This body of a right-angle backplane receptacle holds 30 flat contacts, 0.38 mm thick and on edge, which are pushed in from the rear; 500,000 are needed a year. Measured from the card's face, the centre plane and the socket face, 0.5 mm square pins enter at heights of 1.4 to 9.4 mm in 2 mm steps, 1, 3 and 5 mm to each side; spring tips start 1.25 mm deep, 0.64 mm apart; contact bodies are 1.54 mm high at 9 mm depth, growing 0.5° a side; and 1.1 mm wide legs drop at depths of 13.5 to 21.5 mm, one row every 2 mm. The card starts at 6 mm, with plain holes at 9.5 mm (2.0 mm central, 1.4 mm at 4 mm each side), header walls lie 2.8 mm below and 11.2 mm above, modules repeat every 12 mm, pins arrive 0.4 mm off, each tail is pressed with 35 N, and service reaches 125 °C.

Thirty deep passages in a small block that must stand 125 °C call for a stiff resin that flows well: PPS with 40% glass, injection moulded with three slides. Most passage faces open rearward at 0.5° so that their cores draw out.

Funnels 1.5 mm square gather a pin up to 0.5 mm off. They end in windows 0.60 mm high, less than the 0.64 mm between the spring tips, so pins miss the beam ends. Grooves 0.42 mm wide at the front hold the strips on edge.

The rear is a staircase. Each floor stops ahead of its row's legs, while the roof runs on over the heels and pushes them down during pressing. Walls between the columns tie these fins to the top pad.

A width of 11.95 mm leaves 0.05 mm between modules. Front ears reach 2.55 mm below the card's face, 0.25 mm short of the header's wall. A ribbed post and two diamond pegs crush into the plain holes, and wells around them take the shavings.

The part in CadQuery (millimetres):

```python
"""Housing."""

import math
import cadquery as cq

PITCH, COLUMNS, ROWS = 2.0, 6, 5
ROW_A_Y, TAIL_A_AT = 1.4, 13.5
COLUMN_X = [(i - (COLUMNS - 1) / 2) * PITCH for i in range(COLUMNS)]
ROW_Y = [ROW_A_Y + i * PITCH for i in range(ROWS)]
TAIL_AT = [TAIL_A_AT + i * PITCH for i in range(ROWS)]
WIDTH, LENGTH, HEIGHT = 11.95, 22.7, 10.9  # modules stack in steps of 12
DRAFT, EDGE_R = 0.5, 0.15
NOSE_Y, NOSE_LEAD = 0.35, 0.05  # the nose overhangs the card's edge
CHAMFER_H, CHAMFER_L = 0.55, 0.8
PAD_Y, PAD_AT, PAD_R = 11.4, 14.9, 0.3  # a stepped press tool bears on this pad and on the top ahead of it
GATE_W = 4.0  # the pad's rear edge is square over this width, and the gate lies on the end face behind it
SEAT_AT, SEAT_END = 5.6, 12.8  # the face that lies on the card
SLOT_AT = [11.3, 12.8, 14.8, 16.8, 18.8]
SLOT_ROOT = (-0.25, 0.7)  # its two walls, from the row's height
SLOT_MOUTH = (-0.35, 0.9)
FIN_END = [SEAT_END] + [depth + 1.05 for depth in TAIL_AT[:-1]] + [LENGTH - 0.6]
REAR_Y = 10.75  # the top wall's lead-in ends here
SEAMS = [(2.6, 0), (5.85, 6.1), (8.65, 0)]  # the side inserts' seams: height, and the depth where each begins
SEAM_END, SEAM_W, SEAM_DEEP = 11.3, 0.1, 0.05
MOUTH = 1.5
FUNNEL_L = 0.45
WINDOW = (0.65, 0.6)  # it runs on to the rear as the pin's channel
FRONT_WALL = 0.85  # it hides the beams' tips
GROOVE_W, GROOVE_H, GROOVE_V = 0.42, 1.4, 0.07  # grooves below and above the channel; their V centres the contact
INNER_W = 2 * COLUMN_X[-1] + GROOVE_W  # over the outer grooves
EJECTOR_X, EJECTOR_Y, EJECTOR_D = 4.0, (2.4, 8.4), 0.6
EAR_T, EAR_H, EAR_TIP, EAR_TAPER, EAR_BEVEL = 1.0, 2.55, 1.6, 1.8, 0.5
NOTCH_Y, NOTCH_L = -0.65, 2.2
RIB_X, RIB_W, RIB_AT = 2.5, 1.0, 3.8
PIP_W, PIP_AT, PIP_L = 1.0, 2.7, 0.6
FIELD, FIELD_DEEP = 2.0, 0.1  # the field for the cavity number
PEG_AT, PEG_X, WELL_DEEP = 9.5, 4.0, 0.25
POST_D, POST_L, POST_POINT, POST_TIP, POST_WELL = 1.9, 3.3, 0.6, 1.15, 4.0  # for a plain hole of 2.0
CRUSH_D, CRUSH_W, CRUSH_L = 2.25, 0.3, 1.7
PEG_SIDE, PEG_R, PEG_L, PEG_POINT, PEG_TIP, PEG_WELL = 1.25, 0.2, 2.15, 0.85, 0.45, 2.6  # 1.6 over the corners, for plain holes of 1.4
SIDE = cq.Plane((0, 0, 0), (0, 1, 0), (-1, 0, 0))  # sketches in (y, depth)
UNDER = cq.Plane((0, 0, 0), (1, 0, 0), (0, 1, 0))  # sketches in (x, depth)
MID_X = (True, False, False)  # boxes centred in x only


def outline(corners):
    """A sketch from corners (u, v), or (u, v, radius) where they are rounded."""
    points = [corner[:2] for corner in corners]
    sketch = cq.Sketch().polygon([*points, points[0]])
    for u, v, radius in (corner for corner in corners if len(corner) == 3):
        sketch = sketch.reset().vertices(cq.selectors.NearestToPointSelector((u, v, 0))).fillet(radius)
    return sketch.reset()


def across(sketch, width):
    """A side sketch, extruded to a width about the middle of the housing."""
    return cq.Workplane(SIDE).workplane(offset=-width / 2).placeSketch(sketch).extrude(width)


def repeated(room, points):
    """Copies of a room at points (x, y)."""
    return cq.Compound.makeCompound([room.val().translate(cq.Vector(x, y, 0)) for x, y in points])


def drafted(length):
    return length * math.tan(math.radians(DRAFT))


def staircase():
    """The rear of the housing from the card up: six fins with five slots between them."""
    corners = []
    for row, y in enumerate(ROW_Y):
        corners += [(y + SLOT_MOUTH[0], FIN_END[row], EDGE_R), (y + SLOT_ROOT[0], SLOT_AT[row]),
                    (y + SLOT_ROOT[1], SLOT_AT[row]), (y + SLOT_MOUTH[1], FIN_END[row + 1], EDGE_R)]
    return corners


def channel():
    """The way of one pin: funnel, window and channel."""
    rear = [size + 2 * drafted(LENGTH) for size in WINDOW]
    sections = [
        cq.Sketch().rect(*size).moved(cq.Location((0, 0, -depth)))
        for depth, size in ((0, (MOUTH, MOUTH)), (FUNNEL_L, WINDOW), (FUNNEL_L + LENGTH, rear))
    ]
    return cq.Workplane("XY").placeSketch(*sections).loft(ruled=True)


def grooves():
    """The room for a row of contacts on edge. Its two outer faces have no draft, so that the fins keep their width."""
    sections = []
    for depth in (0, LENGTH):
        grow = drafted(depth)
        section = (
            cq.Sketch()
            .rect(GROOVE_W + 2 * grow, GROOVE_H + 2 * grow)
            .vertices()
            .chamfer(GROOVE_V + (2 - math.sqrt(2)) * grow)
            .reset()
        )
        sections.append(section.moved(cq.Location((0, 0, -FRONT_WALL - depth))))
    groove = cq.Workplane("XY").placeSketch(*sections).loft(ruled=True)
    row = cq.Workplane(obj=repeated(groove, [(x, 0) for x in COLUMN_X]))
    return row.intersect(cq.Workplane("XY").box(INNER_W, PITCH, 2 * LENGTH))


def guide_ear():
    profile = outline([(NOSE_Y, NOTCH_L), (NOTCH_Y, NOTCH_L, EDGE_R), (NOTCH_Y, 0, EDGE_R), (-EAR_TIP, 0, EDGE_R),
                       (-EAR_H, EAR_TAPER, EDGE_R), (-EAR_H, SEAT_AT, EDGE_R), (NOSE_Y, SEAT_AT)])
    bevel = (
        cq.Workplane("XY")
        .polyline([(WIDTH / 2, -EAR_TIP), (WIDTH / 2, -EAR_H), (WIDTH / 2 - EAR_BEVEL, -EAR_H)])
        .close()
        .extrude(-SEAT_AT)
    )
    return cq.Workplane(SIDE).workplane(offset=-WIDTH / 2).placeSketch(profile).extrude(EAR_T).cut(bevel)


def middle_peg():
    """A round post with a blunt point and four crush ribs."""
    profile = outline([(0, WELL_DEEP), (POST_D / 2, WELL_DEEP), (POST_D / 2 - drafted(POST_L), POST_POINT - POST_L, POST_POINT),
                       (POST_TIP / 2, -POST_L, EDGE_R), (0, -POST_L)])
    post = cq.Workplane("XY").placeSketch(profile).revolve(360, (0, 0, 0), (0, 1, 0))
    rib = (
        cq.Workplane("XY", origin=(0, 0, -CRUSH_W / 2))
        .polyline([(0, WELL_DEEP), (CRUSH_D / 2, WELL_DEEP), (CRUSH_D / 2 - drafted(POST_L), -CRUSH_L),
                   (POST_D / 2 - EDGE_R, POST_POINT - POST_L)])
        .close()
        .extrude(CRUSH_W)
    )
    for angle in (0, 90, 180, 270):
        post = post.union(rib.rotate((0, 0, 0), (0, 1, 0), angle))
    return post


def outer_peg():
    """A pointed diamond whose corners crush in the hole."""
    sections = [
        cq.Sketch()
        .rect(side, side, angle=45)
        .vertices()
        .fillet(PEG_R * side / PEG_SIDE)
        .reset()
        .moved(cq.Location((0, 0, y)))
        for y, side in ((WELL_DEEP, PEG_SIDE), (PEG_POINT - PEG_L, PEG_SIDE - 2 * drafted(PEG_L)), (-PEG_L, PEG_TIP))
    ]
    return cq.Workplane(UNDER).placeSketch(*sections).loft(ruled=True)


housing = across(
    outline([(NOSE_Y + NOSE_LEAD, 0), (NOSE_Y, NOTCH_L), (NOSE_Y, SEAT_AT), (0, SEAT_AT), (0, SEAT_END),
             *staircase(),
             (REAR_Y, LENGTH, EDGE_R), (PAD_Y + drafted(LENGTH - PAD_AT), LENGTH, PAD_R), (PAD_Y, PAD_AT, PAD_R),
             (HEIGHT + drafted(PAD_AT), PAD_AT), (HEIGHT, CHAMFER_L), (HEIGHT - CHAMFER_H, 0)]),
    WIDTH,
)

# The walls between the columns run on through the slots, and tie the fins to the pad
mouths = [(y, depth) for y, depth, *rounded in staircase() if rounded]
housing = housing.union(across(outline([*mouths, (mouths[-1][0], SLOT_AT[0]), (mouths[0][0], SLOT_AT[0])]), INNER_W))

# The land for the gate
land_y = PAD_Y + drafted(LENGTH - PAD_AT - PAD_R)
housing = housing.union(
    cq.Workplane("XY", origin=(0, land_y - PAD_R, -LENGTH)).box(GATE_W, PAD_R, PAD_R, centered=MID_X)
)

# Guide ears, and the two ribs and the pip between them
housing = housing.union(guide_ear().mirror("YZ", union=True))
housing = housing.union(
    cq.Workplane("XY", origin=(0, 0, -SEAT_AT))
    .pushPoints([(-RIB_X, 0), (RIB_X, 0)])
    .box(RIB_W, NOSE_Y, SEAT_AT - RIB_AT, centered=MID_X)
)
housing = housing.union(across(outline([(NOSE_Y, PIP_AT), (0, PIP_AT + PIP_L), (NOSE_Y, PIP_AT + PIP_L)]), PIP_W))

# Three pegs, in wells that take their shavings
wells = (
    cq.Workplane(UNDER)
    .pushPoints([(-PEG_X, PEG_AT), (PEG_X, PEG_AT)])
    .circle(PEG_WELL / 2)
    .extrude(WELL_DEEP)
    .moveTo(0, PEG_AT)
    .circle(POST_WELL / 2)
    .extrude(WELL_DEEP)
    .moveTo(0, (PEG_AT + SEAT_END) / 2)
    .rect(POST_WELL, SEAT_END - PEG_AT)
    .extrude(WELL_DEEP)
)
housing = housing.cut(wells)
post, peg = middle_peg(), outer_peg()
housing = (
    housing.union(post.translate((0, 0, -PEG_AT)))
    .union(peg.translate((-PEG_X, 0, -PEG_AT)))
    .union(peg.translate((PEG_X, 0, -PEG_AT)))
)

# The number field, the seams on both sides and across the nose, and the ejectors' marks
housing = housing.cut(
    cq.Workplane("XY", origin=(-WIDTH / 2, 0, -SEAT_AT - FIELD)).box(FIELD, FIELD_DEEP, FIELD, centered=False)
)
seams = (
    cq.Sketch()
    .push([((SEAMS[0][0] + SEAMS[-1][0]) / 2, SEAM_END - SEAM_W / 2)])
    .rect(SEAMS[-1][0] - SEAMS[0][0], SEAM_W)
    .reset()
)
for y, start in SEAMS:
    seams = seams.push([(y, (start + SEAM_END) / 2)]).rect(SEAM_W, SEAM_END - start).reset()
housing = housing.cut(
    cq.Workplane(SIDE)
    .workplane(offset=WIDTH / 2 - SEAM_DEEP)
    .placeSketch(seams.clean())
    .extrude(2 * SEAM_DEEP)
    .mirror("YZ", union=True)
)
housing = housing.union(
    cq.Workplane("XY", origin=(0, NOSE_Y - SEAM_DEEP, -NOTCH_L - SEAM_W))
    .box(WIDTH - 2 * EAR_T, SEAM_DEEP, SEAM_W, centered=MID_X)
)
housing = housing.cut(
    cq.Workplane("XY")
    .pushPoints([(x, y) for x in (-EJECTOR_X, EJECTOR_X) for y in EJECTOR_Y])
    .circle(EJECTOR_D / 2)
    .extrude(-SEAM_DEEP)
)

# The thirty sockets
housing = housing.cut(repeated(channel(), [(x, y) for x in COLUMN_X for y in ROW_Y]))
housing = housing.cut(repeated(grooves(), [(0, y) for y in ROW_Y]))

result = housing
```
